Inside a dry camera housing, this part holds an 18 g board camera square to the window, with no metal touching the back of its board; two per vehicle, 1,200 a year. It is fixed to the inner end of a round flange, which has a 37 mm bore and two M3 threads, 7 mm deep, on a 43 mm circle, and it slides with the flange into a tube of 50 mm bore. The camera, 25 x 24 mm, points forward through the flange's bore with its back in the plane of the flange's end, and has two M2 threads, 5.5 mm deep and 20 mm apart, in its back, on a line square to the M3 pair; a 4 mm cable leaves from its middle.

The load is a few grams, so flatness and insulation decide. A disc of 3.18 mm acetal sheet gives both: the flange's end and the camera's back bear on the same face, so the lens stands square without adjustment.

The disc is 49 mm across, which leaves 0.5 mm all round in the tube. Two 3.4 mm holes on the 43 mm circle take the flange's screws. They leave only 1.3 mm of plastic at the rim, enough for this weight but not for a heavy hand.

Two 2.4 mm holes take the camera's M2 screws from behind. With 8 mm screws, 4.8 mm enter the 5.5 mm threads, so they don't bottom. An 8 mm hole in the middle passes the cable and its spread cores.

Outline and holes are routed from sheet in one set-up, with no tool to pay for.

The model, in CadQuery:

```python
"""Camera carrier."""

import math
import cadquery as cq

CLEAR = {2: 2.4, 2.5: 2.9, 3: 3.4, 4: 4.5, 5: 5.5}  # clearance holes
POD = dict(mounts=2, mount_circle=43)
CARRIER_D, CARRIER_T, CAMERA_SCREW, CARRIER_LEAD = 49, 3.18, 10, 8


def polar(radius, angle):
    return radius * math.cos(math.radians(angle)), radius * math.sin(math.radians(angle))


def mount_holes(h):
    return [polar(h["mount_circle"] / 2, 90 + 360 / h["mounts"] * k) for k in range(h["mounts"])]


CARRIER_HOLES = [(CLEAR[3], mount_holes(POD)), (CLEAR[2], [(-CAMERA_SCREW, 0), (CAMERA_SCREW, 0)]), (CARRIER_LEAD, [(0, 0)])]

carrier = cq.Workplane("XY").circle(CARRIER_D / 2).extrude(CARRIER_T)
for d, places in CARRIER_HOLES:
    carrier = carrier.cut(cq.Workplane("XY").pushPoints(places).circle(d / 2).extrude(CARRIER_T))

result = carrier
```
